When a machine's front window is shut, a bolt slides sideways through this part and keeps it shut.

Datum: the bolt's axis.

- The part is carried by a stainless bar on the window, 10 mm high. The bar's rear face is 26.5 mm in front of the axis, and its middle is 6 mm above it.
- The bolt is 8 mm in diameter and comes out 12 mm from the lock's face. The last 2 mm are tapered. The part's mid-plane lies 7 mm from the lock's face.
- The bolt must still enter when the window hangs 1.5 mm out of place in any direction.
- On its way in, the part passes through a notch 14 mm wide.
- A pull on the handle puts 185 N on the bolt, toward the front.
- The part is seen and touched when the window is open.
- 120 a year.

An eye on a short arm takes the pull directly, so it is a flat piece, laser-cut from 6 mm plate. It is 304 because it is welded to a stainless bar and polished with it.

At 6 mm thick it spans 4 to 10 mm from the lock's face. The bolt keeps its full diameter up to 10 mm, so it bears across the whole thickness. In the 14 mm notch there are 4 mm on each side.

The hole is 12 mm for an 8 mm bolt. That gives 2 mm all round, enough for a window 1.5 mm out of place.

The eye is 22 mm across, leaving 5 mm of metal round the hole. Under 185 N that carries 185 / (2 × 5 × 6) = 3 MPa. The arm is 10 mm high to match the bar. Its middle lies 6 mm above the pull, which bends it to about 14 MPa in all.

The part in build123d (millimetres):

```python
"""Lock tongue. Its eye takes the bolt of the guard lock in line with the handle, so a pull doesn't twist the window.

It is drawn on its side: z runs along the bolt's axis, y points up and -x to the front.
"""

from build123d import *

CUT = Mode.SUBTRACT
SKIN = 1.5
GAP = 2
RIB_T = 6
SILL = 905
WINDOW_SET = 5
SILL_TOP = 924
BUMPER = 3
CROSS_BAR_H = 10
CROSS_BAR_T = 8
CROSS_BAR_Z, SILL_STEP = SILL + GAP + CROSS_BAR_H / 2, WINDOW_SET + SKIN + CROSS_BAR_T + BUMPER
LOCK_W = 36
LOCK_H = 28
LOCK_PAD_T = 8
LOCK_Y = SILL_STEP + SKIN + LOCK_PAD_T
LOCK_Z = SILL_TOP - LOCK_W / 2
BOLT_Y = LOCK_Y + LOCK_H / 2
BOLT_HOLE = 12

reach, rise = BOLT_Y - WINDOW_SET - SKIN - CROSS_BAR_T, CROSS_BAR_Z - LOCK_Z
with BuildPart() as p:
    with BuildSketch():
        Circle(rise + CROSS_BAR_H / 2)
        with Locations((-reach / 2, rise)):
            Rectangle(reach, CROSS_BAR_H)
        Circle(BOLT_HOLE / 2, mode=CUT)
    extrude(amount=RIB_T / 2, both=True)

result = p.part
```
